Four identical ducts, joined at their seams, form a small quadcopter's frame. Design the duct; 100 a year.

Datum: rotor axis, underside z = 0, 0° toward the craft's centre.
- Neighbours' axes: 176.8 mm away at ±45°.
- Seam posts, 4.5 mm hexagons: 88.4 mm out on those lines, then 24.4 mm sideways toward 0° and 37 mm away from it. Joints are clamped between z = 0 and 37; a sleeve fills z = 4.9 to 31.9 on the outer posts.
- Antenna jack: 10 mm space, 88.4 mm out on those lines, then 23.1 mm sideways away from 0°, above z = 26.
- Motor: 26.9 mm base, 27.9 mm bell; M3 holes at radius 9.5 (45°, 225°) and 8 mm (135°, 315°); air slots at 90°, 180°, 270°; leads at 0°. Blades: 152.4 mm across, 24 mm above the base.
- Foot: 32 mm disc, 1.6 mm thick, with matching holes and air windows, held under the hub by the motor's M3 x 8 screws.
- Speed controller, 27 x 12 x 5 mm, 10 mm high over its capacitor, inboard, held by a 2.5 mm cable tie.
- Floor key at 0°: 12.4 x 4 mm, reaching radius 82.6 mm.
- Thrust 9.5 N; landing 50 N upward at the hub. Hot motor.
- Printer bed: 250 mm square.

The hot motor rules out PLA, so the duct is printed in ABS, standing on its exit edge.

A 78.4 mm bore radius leaves 2.2 mm at the blade tips. An 8.4 mm inlet radius follows, and the rim ends at 88 mm, 0.4 mm short of the seam's middle. The wall is hollow to save mass, with 1.3 mm skins that thin to 1.1 mm over the ridge of the hollow's roof.

On one side the outer lug is low and the inner one high; on the other side this is reversed. Identical ducts therefore interlock.

Four spokes are 4.6 x 13.6 mm. The inboard one is a 16 mm arch with a 12.8 mm channel, which holds the controller and receives the floor key. With 50 N shared by five spokes, 10 N x 64 mm on the round-backed section's 124 mm³ gives 5.2 MPa. The arch, open below, is weakest at its first tie notch: 10 N x 48 mm on 76 mm³ gives 6.3 MPa, still far below the 30 MPa or so of printed ABS.

The motor stands on a 3.4 mm pad, centred by a 27.3 mm seat. A 30 mm cup leaves 1 mm round the bell. Three windows let its air out.

The part in build123d (millimetres):

```python
"""Shroud."""

import math
from build123d import *

HALF_SPAN = 88.4  # half the distance between neighbouring rotor axes: a 250 diagonal
INNER_POST, OUTER_POST, SOCKET_AT = -24.4, 37, 23.1  # along a seam, outward from where two shrouds are closest
POST_LENGTH = 37
INNER_TURN = math.degrees(math.atan(-INNER_POST / HALF_SPAN))  # an inner standoff turns a flat to its high lug's thinnest wall
M3_CLEAR = 3.4
PRINT_GAP, LEAD_IN = 0.3, 0.5
DUCT_DEPTH, DUCT_R, LIP_R, LIP_ROUND, LIP_NOSE = 40, 78.4, 88, 8.4, 1.2
THROAT_Z, EXIT_R, TAIL_R, WAIST_R = 20, 81, 84.8, 86
DUCT_SKIN, ROOF_PITCH = 1.3, 3  # the wall is hollow
HUB_D, HUB_HEIGHT = 33, 14
CUP_D, PAD, PAD_HOLE = 30, 3.4, 8  # a millimetre round the spinning bell
SEAT_D, SEAT = 27.3, 1.5  # centres the motor's base
VENT_R, VENT_ARC, VENT_CORNER = (7, 14), 38, 1  # the motor's air leaves through pad and foot, under each slot of its base
SPOKES, SPOKE_WIDTH, SPOKE_HEIGHT, SPOKE_BLEND = 5, 4.6, 13.6, 2.5
ARCH_WIDTH, ARCH_WALL = 16, 1.6  # the wide spoke is an arch, open below
NOTCH_AT, NOTCH_WIDTH, NOTCH_DEPTH = (34, 54, 74), 3.4, 2.5
LEAD_SLOT, ESC_RIB = 8, 1.6
LOW_LUG, LUG_R, LUG_REACH, POST_POCKET = 4.9, 7.5, 6, 4.8  # every lug ends on a whole layer
KNUCKLE_Z, KNUCKLE_R = 19, 4.3  # the two inner lugs of a seam meet like a hinge's knuckles
SLEEVE_LENGTH = 27
SOCKET_RELIEF, RELIEF_DEPTH = 10, 14
MOTOR_HOLES = [(r * math.cos(math.radians(a)), r * math.sin(math.radians(a))) for r, a in ((9.5, 45), (8, 135), (9.5, 225), (8, 315))]  # 16 x 19 cross
MOTOR_VENTS = (90, 180, 270)  # bearings of the slots in its base; the leads leave at 0
ESC_SIZE = (27, 12, 5)
ESC_PLAY = 0.4
SLEEVE_TOP = LOW_LUG + SLEEVE_LENGTH
ON_BED = (Align.CENTER, Align.CENTER, Align.MIN)
HANGING = (Align.CENTER, Align.CENTER, Align.MAX)


def polar(r, degrees):
    return Vector(r * math.cos(math.radians(degrees)), r * math.sin(math.radians(degrees)))


def hexagon(flats, rotation=0):
    with BuildSketch() as sketch:
        RegularPolygon(flats / 2, 6, major_radius=False, rotation=rotation)
    return sketch.sketch


def lead_in(d):
    """The chamfer at the mouth of a bore that opens upward at z = 0."""
    with BuildPart() as cone:
        Cone(d / 2 - LEAD_IN, d / 2 + LEAD_IN, 2 * LEAD_IN, align=HANGING)
    return cone.part


def post_lead_in(rotation):
    """The same for a standoff's hexagon pocket."""
    with BuildPart() as funnel:
        loft([Pos(0, 0, -LEAD_IN) * hexagon(POST_POCKET, rotation), hexagon(POST_POCKET + 2 * LEAD_IN, rotation)])
    return funnel.part


def motor_vents():
    """Three windows between the motor's screws."""
    with BuildSketch() as window:
        Circle(VENT_R[1])
        Circle(VENT_R[0], mode=Mode.SUBTRACT)
        Polygon((0, 0), polar(CUP_D, -VENT_ARC / 2), polar(CUP_D, VENT_ARC / 2), align=None, mode=Mode.INTERSECT)
        fillet([v for v in window.vertices() if abs(v.Y) > 0.1], VENT_CORNER)
    with BuildSketch() as vents:
        with Locations([Rot(0, 0, bearing) for bearing in MOTOR_VENTS]):
            add(window.sketch)
    return vents.sketch


def duct_section():
    """The shroud's wall in the XZ plane: a round inlet lip, a straight throat and a flared exit."""
    crest, nose = (DUCT_R + LIP_ROUND, DUCT_DEPTH), (LIP_R, DUCT_DEPTH - LIP_NOSE)
    with BuildSketch(Plane.XZ) as section:
        with BuildLine():
            Line((EXIT_R, 0), (TAIL_R, 0))
            ThreePointArc((TAIL_R, 0), (WAIST_R, THROAT_Z), nose)
            RadiusArc(nose, crest, -LIP_NOSE)
            RadiusArc(crest, (DUCT_R, DUCT_DEPTH - LIP_ROUND), -LIP_ROUND)
            Line((DUCT_R, DUCT_DEPTH - LIP_ROUND), (DUCT_R, THROAT_Z))
            TangentArc((DUCT_R, THROAT_Z), (EXIT_R, 0), tangent=(0, -1))
        make_face()
    return section.sketch


def duct_room():
    """What a neighbour must keep out of: a shroud, its bore and the printing gap round it."""
    with BuildPart() as room:
        with BuildSketch(Plane.XZ):
            with BuildLine():
                wall = ThreePointArc((TAIL_R + PRINT_GAP, 0), (WAIST_R + PRINT_GAP, THROAT_Z), (LIP_R + PRINT_GAP, DUCT_DEPTH - LIP_NOSE))
                Polyline(wall @ 1, (0, DUCT_DEPTH - LIP_NOSE), (0, 0), wall @ 0)
            make_face()
        revolve(axis=Axis.Z)
    return room.part


def duct_chambers():
    """The hollow inside the wall, under a pitched roof that prints unsupported, between bulkheads."""
    throat, shoulder = DUCT_R + DUCT_SKIN, DUCT_DEPTH - LIP_ROUND
    eaves = Vector(LIP_R - DUCT_SKIN - 0.6, DUCT_DEPTH - 2 * DUCT_SKIN - ROOF_PITCH)
    with BuildPart() as chambers:
        with BuildSketch(Plane.XZ):
            with BuildLine():
                flare = TangentArc((throat, THROAT_Z), (EXIT_R + DUCT_SKIN - 0.3, DUCT_SKIN), tangent=(0, -1))
                outer = ThreePointArc((TAIL_R - DUCT_SKIN, DUCT_SKIN), (WAIST_R - DUCT_SKIN, THROAT_Z), eaves)
                lip = JernArc((throat, shoulder), (0, 1), LIP_ROUND - DUCT_SKIN, -40)
                Line(flare @ 1, outer @ 0)
                Polyline(eaves, eaves + Vector(-ROOF_PITCH, ROOF_PITCH + 0.5), lip @ 1)
                Line(lip @ 0, flare @ 0)
            make_face()
        revolve(axis=Axis.Z)
        with BuildSketch():
            with PolarLocations(TAIL_R, SPOKES):
                Rectangle(2 * LIP_ROUND, SPOKE_WIDTH)
            for side in (1, -1):
                with Locations(Rot(0, 0, side * 45)):
                    with Locations((HALF_SPAN, side * SOCKET_AT)):
                        Circle(SOCKET_RELIEF / 2 + DUCT_SKIN)
                    with Locations((TAIL_R, side * INNER_POST), (TAIL_R, side * OUTER_POST)):
                        Rectangle(3 * LIP_ROUND, 2 * DUCT_SKIN)
        extrude(amount=DUCT_DEPTH, mode=Mode.SUBTRACT)
        extrude(arch(ARCH_WIDTH + 1, SPOKE_HEIGHT + 0.5, 0), amount=LIP_R, mode=Mode.SUBTRACT)
    return chambers.part


def arch(width, top, bottom):
    """A round-backed section across a spoke."""
    with BuildSketch(Plane.YZ) as section:
        with BuildLine():
            back = ThreePointArc((width / 2, top - width / 2), (0, top), (-width / 2, top - width / 2))
            Polyline(back @ 1, (-width / 2, bottom), (width / 2, bottom), back @ 0)
        make_face()
    return section.sketch


def shroud_wheel():
    """Wall, hub and five spokes with their blends; the wide spoke points along +X."""
    over = 2 * SPOKE_BLEND
    with BuildPart() as spider:
        with Locations((0, 0, -over)):
            Cylinder(HUB_D / 2, HUB_HEIGHT + 2 * over, align=ON_BED)
        for k in range(SPOKES):
            section = arch(SPOKE_WIDTH if k else ARCH_WIDTH, SPOKE_HEIGHT, -over)
            extrude(section.rotate(Axis.Z, k * 360 / SPOKES), amount=TAIL_R - 1)
        roots = [e for e in spider.edges() if abs(math.hypot(*tuple(e @ 0.5)[:2]) - HUB_D / 2) < 0.01 and -over < (e @ 0.5).Z < HUB_HEIGHT]
        fillet([e for e in roots if e.bounding_box().max.Z < HUB_HEIGHT], SPOKE_BLEND)
        split(bisect_by=Plane.XY.offset(HUB_HEIGHT), keep=Keep.BOTTOM)
        split(bisect_by=Plane.XY, keep=Keep.TOP)
    with BuildPart() as wheel:
        revolve(duct_section(), Axis.Z)
        wall = wheel.part
        add(spider.part)
        fillet([e for e in new_edges(wall, spider.part, combined=wheel.part) if (e @ 0.5).Z > 0.1], SPOKE_BLEND)
    return wheel.part


def shroud_lugs(side):
    """Two lugs that reach into a seam (side 1 or -1), one high and one low; the neighbour's lie the other way round."""
    outer, inner = Vector(HALF_SPAN, side * OUTER_POST), Vector(HALF_SPAN, side * INNER_POST)
    outer_z, outer_top = (0, LOW_LUG) if side > 0 else (SLEEVE_TOP, POST_LENGTH)
    inner_z, inner_top = (KNUCKLE_Z, POST_LENGTH) if side > 0 else (0, KNUCKLE_Z)
    with BuildPart() as lugs:
        with BuildSketch(Plane.XY.offset(inner_z)):
            with Locations(inner):
                if side > 0:
                    Rectangle(3 * LUG_R, 2 * LUG_REACH)
                else:
                    # The low knuckle's round nose leaves a way for wires along the neighbour's wall
                    Circle(KNUCKLE_R)
                    Rectangle(2 * LUG_R, 2 * KNUCKLE_R, align=(Align.MAX, Align.CENTER))
        extrude(amount=inner_top - inner_z)
        if side < 0:
            chamfer(lugs.faces().sort_by(Axis.Z)[-1].edges(), PRINT_GAP)
        with BuildSketch(Plane.XY.offset(outer_z)):
            with Locations(outer):
                Circle(LUG_R)
                with Locations((0, -side * LUG_REACH / 4)):
                    Rectangle(4 * LUG_R, 2 * LUG_REACH)
            fillet([v for v in vertices() if abs(v.X - HALF_SPAN) < LUG_R and abs(v.Y) > OUTER_POST], LUG_R / 2)
        extrude(amount=outer_top - outer_z)
        Cylinder(TAIL_R - 1, DUCT_DEPTH, align=ON_BED, mode=Mode.SUBTRACT)
        with Locations((2 * HALF_SPAN, 0)):
            add(duct_room(), mode=Mode.SUBTRACT)
        for post, top, turn in ((outer, outer_top, 90), (inner, inner_top, 90 + INNER_TURN)):
            extrude(Pos(post) * hexagon(POST_POCKET, turn), amount=DUCT_DEPTH, mode=Mode.SUBTRACT)
            with Locations((post.X, post.Y, top)):
                add(post_lead_in(turn), mode=Mode.SUBTRACT)
    return lugs.part.rotate(Axis.Z, side * 45)


with BuildPart() as shroud:
    add(shroud_wheel())
    add([shroud_lugs(1), shroud_lugs(-1)])
    add(duct_chambers(), mode=Mode.SUBTRACT)
    # The motor stands in a cup
    with Locations((0, 0, PAD)):
        Cylinder(SEAT_D / 2, SEAT, align=ON_BED, mode=Mode.SUBTRACT)
    with Locations((0, 0, PAD + SEAT)):
        Cylinder(CUP_D / 2, HUB_HEIGHT, align=ON_BED, mode=Mode.SUBTRACT)
        add(lead_in(SEAT_D), mode=Mode.SUBTRACT)
    with Locations((0, 0, HUB_HEIGHT)):
        add(lead_in(CUP_D), mode=Mode.SUBTRACT)
    with BuildSketch():
        Circle(PAD_HOLE / 2)
        with Locations(MOTOR_HOLES):
            Circle(M3_CLEAR / 2)
        add(motor_vents())
    extrude(amount=PAD + SEAT, mode=Mode.SUBTRACT)
    # The wide spoke hides the speed controller and leads its wires through the wall
    channel = ARCH_WIDTH - 2 * ARCH_WALL
    extrude(Pos(HUB_D / 2, 0, 0) * arch(channel, SPOKE_HEIGHT - ARCH_WALL, -1), amount=LIP_R - HUB_D / 2, mode=Mode.SUBTRACT)
    extrude(Pos(SEAT_D / 2 - 1, 0, 0) * arch(LEAD_SLOT, SPOKE_HEIGHT - 2 * ARCH_WALL, PAD), amount=5.5, mode=Mode.SUBTRACT)
    # Four ribs place the speed controller over its tie
    with Locations((NOTCH_AT[1], 0)), GridLocations(ESC_SIZE[0] + ESC_RIB + 2 * ESC_PLAY, channel - ESC_RIB / 2, 2, 2):
        Box(ESC_RIB, 1.5 * ESC_RIB, SPOKE_HEIGHT - ARCH_WIDTH / 4 - 1, align=ON_BED)
    with Locations([(x, 0) for x in NOTCH_AT]):
        Box(NOTCH_WIDTH, ARCH_WIDTH + 2, NOTCH_DEPTH, align=ON_BED, mode=Mode.SUBTRACT)
    # Room in each seam for an antenna socket
    with BuildSketch(Plane.XY.offset(DUCT_DEPTH)):
        with Locations([Vector(HALF_SPAN, side * SOCKET_AT).rotate(Axis.Z, side * 45) for side in (1, -1)]):
            Circle(SOCKET_RELIEF / 2)
    extrude(amount=-RELIEF_DEPTH, mode=Mode.SUBTRACT)

result = shroud.part
```
